At the bottom of each of a drone's four legs, a part must join the slanting leg to an upright rubber-like foot. The leg is a steel tube of 12 mm outside diameter, 42 degrees from vertical. It ends on the foot's axis, 7.9 mm above the foot's flat top. The foot is a cylinder 40 mm across and 50 mm high that squashes by up to 22 mm on landing. A hard landing pushes each foot up with about 515 N, and the ground may grip it sideways. Nothing else is near. Mud, water and stones are normal, and 800 are needed a year.

The part has two sockets at an angle to each other, which is awkward to machine and simple to print. PA12 is tough enough for knocks and unharmed by mud.

The leg goes into a sleeve 18 mm outside and 22 mm deep, with a 12.3 mm bore that leaves 0.15 mm for adhesive. Across the leg the landing force is 515 x sin 42 = 345 N. Over 12 x 22 mm that averages 1.3 MPa, and peaks near 5 at the leg's end. Sideways grip adds to this. Say the ground pushes outward with half the landing force, 260 N, at the sole of the squashed foot, 36 mm below the leg's end. The force across the leg is then 345 + 260 x cos 42 = 538 N, and its moment about the sleeve's middle 538 x 11 + 260 x 36 = 15,300 N mm. The peak becomes 538 / (12 x 22) + 6 x 15,300 / (12 x 22 x 22) = 18 MPa, which PA12, good for about 45, still bears. A small countersink guides the tube in.

Below, a cup holds the foot upright. Its rim reaches 8 mm down the foot's side, with about 1.9 mm of wall, so sideways grip doesn't rest on the glued top face alone. The roof is 2 mm thick.

A cone, 32 mm across at its root, spreads the leg's push over that roof. It runs up into a ball, 27 mm across and centred on the leg's end, from which the sleeve rises. A cone that narrowed to the sleeve's own 18 mm, 8 mm above the roof, would meet it on the leg's underside in a sharp crease of about 97 degrees. Sideways grip would bend the sleeve there with about 9 N m, which makes 20 MPa, and a sharp crease can double that, too near PA12's 45. The ball moves the joint up the sleeve, to where the bending is down to about 6 N m, or 14 MPa. A 2 mm fillet all round the sleeve holds the peak there to about 1.7 times that, 24 MPa. Ball and cone meet at a blunt 150 degrees, where the thicker section sees only about 10 MPa. The ball costs about 3 g.

The model, in CadQuery:

```python
"""Foot shoe. Bonded on a leg's end, which comes down from -x. Its cup holds the foot upright; z = 0 is the foot's top."""

import math
import cadquery as cq

DATUM = 318  # height above the floor of the level from which the leg's line is measured
BOND = 0.15
LEAD_IN = 0.4
LEG_LEAN = 42
LEG_ROOT = 6
LEG_D = 12
LEG_TIP, BUFFER = 350, (40, 50)  # how far down its line the leg ends, and the foot's diameter and height
SHOE_WALL, SHOE_RIM, SHOE_CONE, SHOE_SOCKET = 2, 8, (32, 26, 6), (18, 22)  # the cone's diameters and height; the socket's diameter and depth
SHOE_BALL, SHOE_FILLET = 27, 2  # the ball round the leg's end, which buries the cone's top, and the fillet between it and the sleeve


def leg_point(along, aside=0.0):
    """x and z of a point along the left leg's line, and aside from it, outward."""
    lean = math.radians(LEG_LEAN)
    return LEG_ROOT + along * math.sin(lean) + aside * math.cos(lean), -along * math.cos(lean) + aside * math.sin(lean)


(d, _), (root, neck, high), (outside, deep) = BUFFER, SHOE_CONE, SHOE_SOCKET
lean = math.radians(LEG_LEAN)
tip = cq.Plane(
    origin=(0, 0, leg_point(LEG_TIP)[1] + DATUM - BUFFER[1]),
    xDir=(math.cos(lean), 0, math.sin(lean)),
    normal=(-math.sin(lean), 0, math.cos(lean)),
)

# the fillet's centre, and where it meets the ball
ball = SHOE_BALL / 2
fillet_x = outside / 2 + SHOE_FILLET
fillet_y = math.sqrt((ball + SHOE_FILLET) ** 2 - fillet_x**2)
on_ball = ball / (ball + SHOE_FILLET)

sleeve = (
    cq.Workplane(tip)
    .transformed(rotate=(90, 0, 0))
    .moveTo(0, -ball)
    .threePointArc((ball, 0), (fillet_x * on_ball, fillet_y * on_ball))
    .tangentArcPoint((outside / 2, fillet_y), relative=False)
    .lineTo(outside / 2, deep)
    .lineTo(0, deep)
    .close()
    .revolve(360, (0, 0), (0, 1))
)

shoe = (
    cq.Workplane("XY", origin=(0, 0, SHOE_WALL))
    .circle(d / 2 + SHOE_WALL)
    .extrude(-(SHOE_WALL + SHOE_RIM))
    .edges(">Z")
    .fillet(1.5)
    .union(cq.Workplane(obj=cq.Solid.makeCone(root / 2, neck / 2, high, cq.Vector(0, 0, SHOE_WALL))))
    .union(sleeve)
    .copyWorkplane(cq.Workplane(tip).workplane(offset=deep))
    .pushPoints([(0, 0)])
    .cskHole(LEG_D + 2 * BOND, LEG_D + 2 * (BOND + LEAD_IN), 90, deep)
    .cut(cq.Workplane("XY").circle(d / 2 + BOND).extrude(-SHOE_RIM))
)

result = shoe
```
